Each jaw of an air gripper turns through 20.5° on one of these, up to 150 times a minute and with little grease. The jaw's hub has a 7 mm bore and is 15.8 mm long. The part stands between two side plates, each 2 mm thick with a 5.5 mm hole, and must hold their inner faces 16 mm apart. An M4 button-head screw, 6 mm long, clamps each plate to it from outside. The hub presses on it with up to 620 N when a sprue meets one jaw alone. At two per gripper, 10,000 are needed yearly.

It is bearing, spacer and nut in one. The 6.96 mm journal gives the hub 0.04 mm of play, and 620 / (6.96 × 15.8) is under 6 MPa. Wear decides here, not strength, so the journal is case-hardened 16MnCr5 and ground after turning.

The shoulders are 16 mm apart. The screws clamp the plates against them, and the 15.8 mm hub stays free by 0.2 mm.

Ends of 5.47 mm locate in the plates' holes. They are 1.7 mm long, 0.3 mm less than the plate, so each screw head presses on the plate and not on the sleeve.

A 3.3 mm hole runs right through and is tapped M4 for 7.5 mm from each end, more than the 5.7 mm that a screw reaches. The bore is plugged during case-hardening, which keeps the threads and the thin ends tough. Both ends are alike, so it can't go in the wrong way round.

CAD program (build123d, mm):

```python
"""Pivot sleeve."""

from build123d import *

WIDTH, HEIGHT = 30, 20
BREAK = 0.3
TAP_DRILL = {3: 2.5, 4: 3.3, 5: 4.2}
PLATE_T = 2
SCREW = 4
GAP = HEIGHT - 2 * PLATE_T
HUB_BORE, PIVOT_HOLE = 7, 5.5
SLEEVE_D, SLEEVE_END_D, SLEEVE_END_L = HUB_BORE - 0.04, PIVOT_HOLE - 0.03, PLATE_T - 0.3
SLEEVE_THREAD = 7.5
SLEEVE_MOUTH = 4.2
SLEEVE_OUTSIDE = [(-GAP / 2 - SLEEVE_END_L, SLEEVE_END_D, BREAK), (-GAP / 2, SLEEVE_END_D), (-GAP / 2, SLEEVE_D, 0.2),
                  (GAP / 2, SLEEVE_D, 0.2), (GAP / 2, SLEEVE_END_D), (GAP / 2 + SLEEVE_END_L, SLEEVE_END_D, BREAK)]


def chamfered(outline):
    """The (x, radius) corners of a turned outline. Beyond its ends lie the end faces, toward the axis."""
    ring = [(outline[0][0], 0), *outline, (outline[-1][0], 0)]
    return broken(ring)[1:-1]


def bored(outline):
    """The (x, radius) corners of a bore. Beyond its ends lie the end faces, away from the axis."""
    ring = [(outline[0][0], 2 * WIDTH), *outline, (outline[-1][0], 2 * WIDTH)]
    return broken(ring)[1:-1]


def broken(ring):
    points = []
    for k, (x, d, *size) in enumerate(ring):
        if not size:
            points.append((x, d / 2))
            continue
        along, across = size[0] if isinstance(size[0], tuple) else size * 2
        for x1, d1, *_ in (ring[k - 1], ring[k + 1]):
            points.append((x + along * ((x1 > x) - (x1 < x)), d / 2 + across * ((d1 > d) - (d1 < d))))
    return points


def half_section(outside, inside=None):
    """The sketch that is revolved about x."""
    outer = chamfered(outside)
    inner = bored(inside) if inside else [(outer[0][0], 0), (outer[-1][0], 0)]
    with BuildSketch() as sketch:
        Polygon(*inner, *outer[::-1], align=None)
    return sketch.sketch


end = GAP / 2 + SLEEVE_END_L
with BuildPart() as sleeve:
    revolve(half_section(SLEEVE_OUTSIDE, [(-end, TAP_DRILL[SCREW]), (end, TAP_DRILL[SCREW])]), Axis.X)
    with Locations(*[Plane((way * end, 0, 0), z_dir=(way, 0, 0)) for way in (-1, 1)]):
        CounterSinkHole(SCREW / 2, SLEEVE_MOUTH / 2, SLEEVE_THREAD, 90)

result = sleeve.part
```
